This is the wall round the drive end of a driverless truck, just above its bumper. It shields the steered wheel and must not blind the sensors.

Measure from the wheel's steering axis and the floor.
- It stands on a shelf at 120 mm. A plastic cover begins at 290 mm.
- The bumper's face is 214 mm ahead.
- The wheel's motor sweeps a radius of 181 mm.
- Chassis sides are 750 mm apart, with M8 nuts 25 and 65 mm behind the axis, at heights of 140 and 255 mm.
- Two scanners, 86 mm in diameter, stand 384 mm out and 125 mm ahead. They scan level at 186 mm and must see across the front. Each has a plug at 210 mm on its inner side.
- A camera, 90 × 25 mm, looks ahead from the middle at 264 mm; its M4 threads are 106 mm apart.
- With all it carries it weighs about 15 kg. 300 a year.

A square-cornered wall would stand where the scanners go, so the corners are cut off at a slant and the scanners stand outside them. One strip of 4 mm S235, laser-cut and bent four times, makes front, slants and sides. It is 164 mm high, which leaves 6 mm for a cap under the cover.

The front is 198 mm ahead of the axis, behind the bumper's face. Its inner side clears the motor by 13 mm.

From outside the slants the scanners couldn't see the middle. A 20 mm slit, from 176 to 196 mm, runs from each slant round the bend to 70 mm from the centre, so the two fields meet in front.

A 22 mm hole behind each scanner passes its plug, and a 91 × 26 mm window takes the camera. Eight 9 mm holes take the M8 screws.

CAD program (FreeCAD, mm):

```python
"""Skirt. The steering axis stands at x = 0, y = -300, and ahead is -y; z = 0 is the floor."""

import math

import FreeCAD as App
import Part
from FreeCAD import Vector

CLEAR = {3: 3.4, 4: 4.5, 5: 5.5, 6: 6.6, 8: 9, 10: 11, 12: 13.5, 16: 17.5}
EDGE_BREAK = 0.3  # on the cut edges that a hand meets
HALF = 375
BASE_Y = -498
SKIRT_T = 4
SKIRT_X = 257
SKIRT_Y = -353
SKIRT_END = -215
SKIRT_TOP = 288
FENDER_Z = (30, 120)
SKIRT_SCREWS = [(y, z) for y in (-275, -235) for z in (140, 255)]
SCANNER_X = 384
SCANNER_Y = -425
SCANNER_PLUG_Z = 210
LOW_CAMERA_Z = 264
SLIT_X, SLIT_OFF, SLIT_Z = 70, 55, (176, 196)  # the scanners look through these slits, so their fields meet on the bumper
CAMERA, CAMERA_EARS = (90, 25, 25), 106
X = Vector(1, 0, 0)
Y = Vector(0, 1, 0)
Z = Vector(0, 0, 1)
SIDES = (-1, 1)


def facing(origin, normal):
    """An upright frame: its y is up and its z is the normal."""
    return App.Placement(origin, App.Rotation(Z.cross(normal), Z, normal, "ZXY"))


def oblong(x0, x1, y0, y1, r=0):
    return [(x0, y0, r), (x1, y0, r), (x1, y1, r), (x0, y1, r)]


def centred(w, h, r=0, at=(0, 0)):
    return oblong(at[0] - w / 2, at[0] + w / 2, at[1] - h / 2, at[1] + h / 2, r)


def outline(corners):
    """A face through corners (x, y) or (x, y, radius)."""
    points, turns = [Vector(c[0], c[1], 0) for c in corners], []
    for k, (corner, p) in enumerate(zip(corners, points)):
        if len(corner) < 3 or not corner[2]:
            turns.append([p])
            continue
        a, b = (points[k - 1] - p).normalize(), (points[(k + 1) % len(points)] - p).normalize()
        half = math.acos(a.dot(b)) / 2
        run = corner[2] / math.tan(half)
        middle = p + (a + b).normalize() * (corner[2] * (1 / math.sin(half) - 1))
        turns.append([p + a * run, middle, p + b * run])
    edges = []
    for turn, following in zip(turns, turns[1:] + turns[:1]):
        if len(turn) == 3:
            edges.append(Part.Arc(*turn).toShape())
        if (turn[-1] - following[0]).Length > 1e-6:
            edges.append(Part.LineSegment(turn[-1], following[0]).toShape())
    return Part.Face(Part.Wire(edges))


def parallel(path, distance):
    """An open path moved to its left; its radii stay concentric."""
    ways = [Vector(b[0] - a[0], b[1] - a[1], 0).normalize() for a, b in zip(path, path[1:])]
    moved = []
    for corner, before, after in zip(path, ways[:1] + ways, ways + ways[-1:]):
        p = Vector(corner[0], corner[1], 0) + Z.cross(before + after) * (distance / (1 + before.dot(after)))
        radius = corner[2] - distance * math.copysign(1, before.cross(after).z) if len(corner) > 2 and corner[2] else 0
        moved.append((p.x, p.y, radius))
    return moved


def strip(path, t):
    """The section of a bent sheet that lies to the left of the path."""
    return [*path, *reversed(parallel(path, t))]


def around(half):
    """A path from the left rear round the front to the right rear, given its right half."""
    return [*((-c[0], *c[1:]) for c in reversed(half) if c[0]), *half]


def pad(frame, corners, depth):
    solid = outline(corners).extrude(Vector(0, 0, depth))
    solid.Placement = frame
    return solid


def slit(frame, start, end, depth):
    """A slit with a round start and a square end, which runs into its neighbour round the bend."""
    low, high = SLIT_Z
    return pad(frame, [(start, low, 4), (end, low), (end, high), (start, high, 4)], depth)


def break_edges(part, t, size):
    """Chamfers the cut edges on both sides of a plate of thickness t, but for its round holes."""
    sharp = []
    for e in part.Edges:
        if len(e.Vertexes) < 2 or abs(e.Length - t) < 0.01:
            continue
        # the long upright lines are bend lines, except at the rear ends
        if e.BoundBox.ZLength < 20 or e.CenterOfMass.y > SKIRT_END - 0.1:
            sharp.append(e)
    return part.makeChamfer(size, sharp)


SKIRT_PATH = around([(SKIRT_X, BASE_Y, 12), (HALF + SKIRT_T, SKIRT_Y, 12), (HALF + SKIRT_T, SKIRT_END)])
CORNER = Vector(SKIRT_Y - BASE_Y, SKIRT_X - HALF - SKIRT_T, 0).normalize()  # the way the skirt's right corner looks

edge = EDGE_BREAK

level = App.Placement(Vector(0, 0, FENDER_Z[1]), App.Rotation())
front = facing(Vector(0, BASE_Y, 0), Vector(0, -1, 0))

skirt = pad(level, strip(SKIRT_PATH, SKIRT_T), SKIRT_TOP - SKIRT_T - FENDER_Z[1])

# camera window
skirt = skirt.cut(pad(front, centred(CAMERA[0] + 1, CAMERA[1] + 1, 8, (0, LOW_CAMERA_Z)), -SKIRT_T))

for s in SIDES:
    skirt = skirt.cut(Part.makeCylinder(CLEAR[4] / 2, SKIRT_T, Vector(s * CAMERA_EARS / 2, BASE_Y, LOW_CAMERA_Z), Y))
    for y, z in SKIRT_SCREWS:
        skirt = skirt.cut(Part.makeCylinder(CLEAR[8] / 2, SKIRT_T, Vector(s * HALF, y, z), X * s))

    normal = Vector(s * CORNER.x, CORNER.y, 0)
    plug = Vector(s * SCANNER_X, SCANNER_Y, SCANNER_PLUG_Z)
    skirt = skirt.cut(Part.makeCylinder(22 / 2, 70, plug, normal * -1))

    scanner = facing(Vector(s * SCANNER_X, SCANNER_Y, 0), normal)
    ahead = slit(front, s * SLIT_X, s * (SKIRT_X + 20), -20)
    aside = slit(scanner, -s * SLIT_OFF, -s * 150, -60)
    skirt = skirt.cut(ahead.fuse(aside).removeSplitter())

skirt = skirt.removeSplitter().Solids[0]
skirt = break_edges(skirt, SKIRT_T, edge)

result = skirt
Part.show(result)
```
